Two of these shafts, joined end to end at a palletiser's centre plane, drive the lift chains in its two columns. Distances from that plane: a keyed clamp coupling, 95 mm long over both shafts, is centred on it; a gearmotor's hollow shaft is centred at 571 mm on one shaft; a bearing's inner ring spans 666.5 to 709.4 mm; a sprocket has its teeth at 730 mm and its hub out to 758 mm. All bores are 35 mm, and all but the bearing's use keys 10 mm wide. The other shaft turns an encoder through an M10 stud in its outer end, and an end plate stands at 784 mm. The gearmotor is rated at 350 N m, normally shared by both sprockets, and each chain then pulls 3.65 kN; its peak is 525 N m. The yearly need is 120.

Every bore on this shaft is 35 mm, so it can stay one diameter from end to end. I use ground C45 bar, sawn, faced and chamfered 1 mm, and no seat has to be turned.

One pattern serves both sides: three keyways 5 mm deep and an M10 thread in the outer end. The shaft without the gearmotor has one keyway idle, which costs less than a second part number. Each shaft is 764.5 mm long, short enough for an ordinary milling table, and leaves 1 mm between the pair inside the coupling.

If one side jams and takes the whole peak of 525 N m, torsion is 62 MPa and that chain pulls 10.9 kN. The sprocket overhangs the bearing's middle by 42 mm, so the pull bends the shaft with about 458 N m, or 109 MPa. The gearmotor's keyway is 50 mm long, because it always passes the full torque; the other two normally pass half and are 32 mm.

The model, in OpenSCAD:

```openscad
// Lift shaft. Both halves are alike: the near one takes the gearmotor, the far one the encoder.

$fn = 96;
eps = 0.01;

SPROCKET_T = 9;
SPROCKET_HUB_L = 28;
CHAIN_Y = 730;
WALL_Y = 657.5;
SHAFT_D = 35;
SHAFT_Y = 765;
SHAFT_GAP = 0.5;  // the lift shaft is two halves, to fit the mill; a clamp coupling holds them straight against the chains' bending
SHAFT_CHAMFER = 1;
COUPLING_L = 95;
KEY_35 = [10, 8, 5];  // DIN 6885 width, height and depth in the shaft
TORQUE_BOSS = 14;
TORQUE_BUSH_L = 25;
GEAR_Y = WALL_Y - TORQUE_BUSH_L / 2 - TORQUE_BOSS;  // the gearmotor hangs beside the near bearing, where it hardly bends the shaft
GEAR_L = 120;
GEAR_KEY_L = 50;
HUB_KEY_L = 32;
GEAR_KEY_Y = GEAR_Y - GEAR_L / 2;
SPROCKET_KEY_Y = CHAIN_Y + (SPROCKET_HUB_L - SPROCKET_T / 2) / 2;
LIFT_KEYS = [[COUPLING_L / 4, HUB_KEY_L], [GEAR_KEY_Y, GEAR_KEY_L], [SPROCKET_KEY_Y, HUB_KEY_L]];
THREAD_D = 10;
THREAD_L = 19;
PITCH = 1.5;  // ISO 261 coarse thread

// A round bar along y with chamfered ends.
module shaft(d, y0, y1, c) {
    r = d / 2;
    rotate([-90, 0, 0])
        rotate_extrude()
            polygon([[0, y0], [r - c, y0], [r, y0 + c], [r, y1 - c], [r - c, y1], [0, y1]]);
}

// Tapped hole with its pilot, three pitches deeper, going in along -y.
module blind_thread(d, pitch, mouth, depth) {
    translate([0, mouth + eps, 0])
        rotate([90, 0, 0]) {
            cylinder(d = d, h = depth + eps);
            cylinder(d = d - pitch, h = depth + 3 * pitch + eps);
        }
}

// Closed keyways on the +x side of a shaft along y.
module keyways(keys, size, d) {
    for (key = keys)
        translate([d / 2 - size[2], key[0], 0])
            rotate([90, 0, 90])
                linear_extrude(size[2] + 1)
                    hull()
                        for (side = [-1, 1])
                            translate([side * (key[1] - size[0]) / 2, 0])
                                circle(d = size[0]);
}

difference() {
    shaft(SHAFT_D, SHAFT_GAP, SHAFT_Y, SHAFT_CHAMFER);
    keyways(LIFT_KEYS, KEY_35, SHAFT_D);
    blind_thread(THREAD_D, PITCH, SHAFT_Y, THREAD_L);
}
```
